- Upper deck of an indoor camera drone: it ties the tops of four standoffs together and carries the battery.
- Datum: centre of the craft; x across, y aft.
- Standoffs, 5 mm across with M3 threads, at (±12.75, ±51). Two 5 mm posts with 1.7 mm bores support it at (±10, 21.75).
- Battery: 18 x 69 x 12 mm, 29 g, centred near y = 11 and moved fore and aft for balance. A strap 10 mm wide and 0.8 mm thick passes under the plate and over the battery.
- At the nose, a 19 mm wide camera tilts back as far as y = −54. At the tail, a power plug stands from y = 58.4.
- Screw tips stand 2.5 mm below the plate at (±10, ±10).
- Load: 1 N from the battery at full climb.
- Three needed yearly; dry rooms only.

With 1 N to carry and support at six points, this plate can be thin: 1.2 mm of PETG, printed flat and solid. A lattice of windows takes out weight between the supports. A push in the middle brings the plate down 2.5 mm onto the screw tips, which then hold it.

The strap slots are 22 mm long for a 10 mm strap, so strap and battery can slide about 9 mm between the rounded ends to set the balance. They sit at x = ±15.4, outside the battery's sides at ±9, and keep about 2.8 mm of plate outside them.

Between the front standoffs the edge is cut back to y = −49, 5 mm clear of the tilting camera. The tail ends at y = 57.5, 0.9 mm short of the plug. Two 3.2 mm holes lie on the centreline. The edge is a weak handle; I expect it to bear about 10 N.

CAD program (build123d, mm):

```python
"""Top plate."""

from build123d import *

M2_CLEAR = 2.2
M3_CLEAR = 3.2
STACK, BAY_Y = 20, 31.75            # the two posts stand STACK apart, half of STACK forward of BAY_Y
RIB = 1.1                           # half the width of the spine between the windows
STANDOFF_X = 12.75
STANDOFF_Y = 51
TOP_T, TOP_TAIL, TOP_NOSE = 1.2, 57.5, -49
TOP_EDGE = [(2.9, TOP_TAIL, 1.2), (13.2, TOP_TAIL, 3.5), (16.3, 51.3, 4), (12.7, 45, 12), (12.7, 26, 16), (19.9, 12.5, 12),
            (19.9, -15, 12), (13.1, -29, 14), (13.1, -46, 6), (15.8, -49.5, 3), (15.8, -54, 2.9), (9.7, -54, 2.9), (9.7, TOP_NOSE, 1.6)]
TOP_NOTCH = (1.6, 55, 2.2)
TOP_WINDOWS = [
    [(RIB, 47.5, 1.3), (9.6, 47.5, 1.5), (9.6, 54.3, 1.8), (5.2, 54.3, 2.5), (3.2, 52.5, 2), (RIB, 52, 1)],
    [(RIB, 39.6, 1.5), (8.8, 39.6, 1.5), (8.8, 45.8, 1.5), (RIB, 45.8, 1.5)],
    [(1.8, 31, 1.2), (8.8, 24.2, 1.5), (8.8, 37.8, 1.5)],
    [(RIB, 11.8, 1.2), (9.3, 11.8, 1.5), (12.2, 15.3, 1.2), (8.2, 18.7, 2), (RIB, 18.7, 1.2)],
    [(RIB, 3, 1.5), (10, 3, 1.5), (10, 9.8, 1.5), (RIB, 9.8, 1.5)],
    [(RIB, -3.2, 1.5), (10, -3.2, 1.5), (10, -10, 1.5), (RIB, -10, 1.5)],
    [(RIB, -12.3, 0.6), (9.2, -12.3, 1.5), (13, -15.8, 1.5), (11.8, -18.2, 1.2), (RIB, -18.2, 0.6)],
    [(2.3, -34.2, 1.2), (9, -27.6, 1.5), (9, -40.7, 1.5)]]
TOP_TRIANGLES = [[(-9.6, -22.4, 1.4), (9.6, -22.4, 1.4), (0, -31.8, 1.5)], [(-8.7, -45, 1.5), (8.7, -45, 1.5), (0, -36.4, 1.5)]]
STRAP_SLOT_X, STRAP_SLOT = 15.4, (22, 3.3)
TIE_HOLES_Y = (26.3, 35.8)
DECK_POST_Y = BAY_Y - STACK / 2


def rounded(corners):
    """A face through corners (x, y, radius)."""
    with BuildSketch(mode=Mode.PRIVATE) as face:
        with BuildLine():
            FilletPolyline(*[c[:2] for c in corners], radius=[c[2] for c in corners], close=True)
        make_face()
    return face.sketch


def flipped(corners, side):
    return [(side * x, y, r) for x, y, r in corners][::side]


side = [TOP_NOTCH, *TOP_EDGE][::-1]
outline = rounded(side + flipped(side, -1))
windows = [rounded(flipped(w, sx)) for w in TOP_WINDOWS for sx in (1, -1)] + [rounded(w) for w in TOP_TRIANGLES]
with BuildPart() as plate:
    with BuildSketch():
        add(outline)
        add(windows, mode=Mode.SUBTRACT)
        with GridLocations(2 * STRAP_SLOT_X, 0, 2, 1):
            SlotOverall(*STRAP_SLOT, rotation=90, mode=Mode.SUBTRACT)
    extrude(amount=TOP_T)
    with GridLocations(2 * STANDOFF_X, 2 * STANDOFF_Y, 2, 2):
        Hole(M3_CLEAR / 2)
    with Locations(*[(0, y) for y in TIE_HOLES_Y]):
        Hole(M3_CLEAR / 2)
    with Locations((0, DECK_POST_Y)), GridLocations(STACK, 0, 2, 1):
        Hole(M2_CLEAR / 2)

result = plate.part
```
